In a milling machine's twelve-speed gearbox, this intermediate shaft takes 80 N m steadily, and 175 N m when the motor starts, from one of its fixed gears and passes it on, in the slowest range through a 17-tooth, module 2.5 pinion of its own. From the front face of the front bearing, the two 30 mm bearings lie at 0 to 16 and 410 to 426 mm, the pinion's 77-tooth mate is 24 mm wide from 68 mm at 117.5 mm centres, and six gears with 32 x 36 x 6 straight-splined bores, of six splines each, fill 156 to 410 mm. Out of mesh, the 197.5 mm mate passes beside the shaft as far as 150 mm; the shaft enters from the front through a 62 mm bore and the waiting gears, runs in oil, and is needed 200 times a year.

The pinion is the hard point. 80 N m on its 21.25 mm pitch radius is 3.8 kN. Over 24 mm that is about 210 MPa at the tooth root, which tempered steel would bear, and about 1000 MPa of contact pressure on the flanks, which it would not. That calls for hardened teeth, so the whole shaft is 16MnCr5: turned between centres, splined, hobbed and case-hardened, with ground journals. The pinion is cut on the shaft, as a root circle of 36.25 mm leaves no room for a bored gear. Its 47.5 mm tips pass the 62 mm bore.

Between pinion and gears the shaft is 35 mm. The large wheel's tips pass 18.75 mm from the axis, so this leaves 1.25 mm. The end of this length is also the shoulder for the first gear.

The splines stand on a 32 mm root and the rear journal is 30 mm, so the gears slide over it by hand. A 10 mm long neck of 31 mm lies in front of the splines. At the starting peak it sees 30 MPa in torsion. It also bends: in the slowest range 8.2 kN push on the pinion, and 2 kN the same way on the driven 69-tooth gear, 233 mm from the front bearing's face. That is 520 N m at the neck, or 180 MPa, and 80 MPa in steady running. The core of 16MnCr5 yields above 500 MPa at this size, so no start bends the neck for good. But the bending reverses at each turn, and the corner at the 35 mm shoulder is drawn sharp. It needs a radius of 0.5 mm, which just fits inside the gears' 32 mm bores. The corner then about doubles the bending stress, to 160 MPa in steady running and 360 MPa at the starting peak. The case-hardened surface bears some 400 MPa of reversed bending, so with this radius the neck holds.

ISO 14 has eight splines at 32 x 36. Six need a hob for the shaft and a broach for the gears of their own.

The part in CadQuery (millimetres):

```python
"""Second shaft. Its six gears slide on by hand, clear of the journal, and lie between the shoulder and the rear bearing.

z runs along the shaft to the rear; the front face of the front bearing lies at z = 112.
"""

import math
import cadquery as cq


def polar(radius, angle):
    return radius * math.cos(math.radians(angle)), radius * math.sin(math.radians(angle))


BEARINGS = {6206: (30, 62, 16)}
THIRD_SPLINE = (32, 36, 6)
MAIN_MODULE = 2.5
TRIPLE_TEETH = ((17, 77), (41, 53), (67, 27))  # fixed on the second shaft, sliding on the third
TRIPLE_Y = 180
TRIPLE_STEP = 26
TRIPLE_WIDE = 24
GEAR_FACE, NEUTRAL = 10, 2  # the teeth of the other pairs; one pair is so far out of mesh before the next comes in
SECOND_GEARS_Y = TRIPLE_Y + TRIPLE_WIDE + GEAR_FACE + NEUTRAL + 2 * TRIPLE_STEP  # the shoulder, where the first gear sits
FRONT_BEARING_Y = 112
REAR_BEARING_Y = 522
REAR_BEARING_END = REAR_BEARING_Y + BEARINGS[6206][2]


def turned(points):
    """A profile (radius, z) revolved about the shaft's axis."""
    return cq.Workplane("XZ").polyline(points).close().revolve(360, (0, 0), (0, 1))


def spline(size, z0, z1):
    """Six straight-sided splines, centred on the minor diameter."""
    minor, major, half = (s / 2 for s in size)
    tip, root = (math.degrees(math.asin(half / r)) for r in (major, minor))
    profile = cq.Workplane("XY", origin=(0, 0, z0)).moveTo(*polar(major, -tip))
    for a in range(0, 360, 60):
        profile = (
            profile.threePointArc(polar(major, a), polar(major, a + tip))
            .lineTo(*polar(minor, a + root))
            .threePointArc(polar(minor, a + 30), polar(minor, a + 60 - root))
            .lineTo(*polar(major, a + 60 - tip))
        )
    return profile.close().extrude(z1 - z0)


def flank(module, count, thin=0.06):
    """Three points of a 20 degree involute flank: (radius, angle from the tooth's middle)."""
    pitch = module * count / 2
    base = pitch * math.cos(math.radians(20))
    involute = lambda r: math.tan(math.acos(base / r)) - math.acos(base / r)
    half = (math.pi / 2 - thin) / count + involute(pitch)
    return [(r, math.degrees(half - involute(r))) for r in (max(base, pitch - 1.25 * module), pitch, pitch + module)]


def teeth(module, count, z0, z1, edge):
    """A spur gear's disc, with a tooth on +x; edge chamfers the tips of a gear that slides into mesh."""
    side, root = flank(module, count), module * (count / 2 - 1.25)
    foot = side[0][1]
    profile = cq.Workplane("XY", origin=(0, 0, z0)).moveTo(*polar(root, -foot))
    for k in range(count):
        a = 360 * k / count
        rising = [polar(r, a - b) for r, b in side]
        falling = [polar(r, a + b) for r, b in reversed(side)]
        profile = (
            profile.lineTo(*rising[0])
            .threePointArc(rising[1], rising[2])
            .lineTo(*falling[0])
            .threePointArc(falling[1], falling[2])
            .lineTo(*polar(root, a + foot))
            .lineTo(*polar(root, a + 360 / count - foot))
        )
    gear = profile.close().extrude(z1 - z0)

    tip = module * (count / 2 + 1)
    return gear.cut(turned([
        (tip - 2 * edge, z0 - edge), (tip + 2 * edge, z0 - edge), (tip + 2 * edge, z1 + edge), (tip - 2 * edge, z1 + edge),
        (tip + edge, z1 - 2 * edge), (tip + edge, z0 + 2 * edge),
    ]))


# a stepped shaft, chamfered at both ends
edge = 0.5
shaft = turned([
    (0, FRONT_BEARING_Y),
    (30 / 2 - edge, FRONT_BEARING_Y),
    (30 / 2, FRONT_BEARING_Y + edge),
    (30 / 2, FRONT_BEARING_Y + 16),
    (35 / 2, FRONT_BEARING_Y + 16),
    (35 / 2, SECOND_GEARS_Y),
    (31 / 2, SECOND_GEARS_Y),
    (31 / 2, REAR_BEARING_Y),
    (30 / 2, REAR_BEARING_Y),
    (30 / 2, REAR_BEARING_END - edge),
    (30 / 2 - edge, REAR_BEARING_END),
    (0, REAR_BEARING_END),
])
shaft = shaft.union(teeth(MAIN_MODULE, TRIPLE_TEETH[0][0], TRIPLE_Y, TRIPLE_Y + TRIPLE_WIDE, edge=1))
shaft = shaft.union(spline(THIRD_SPLINE, SECOND_GEARS_Y + 10, REAR_BEARING_Y))

result = shaft
```
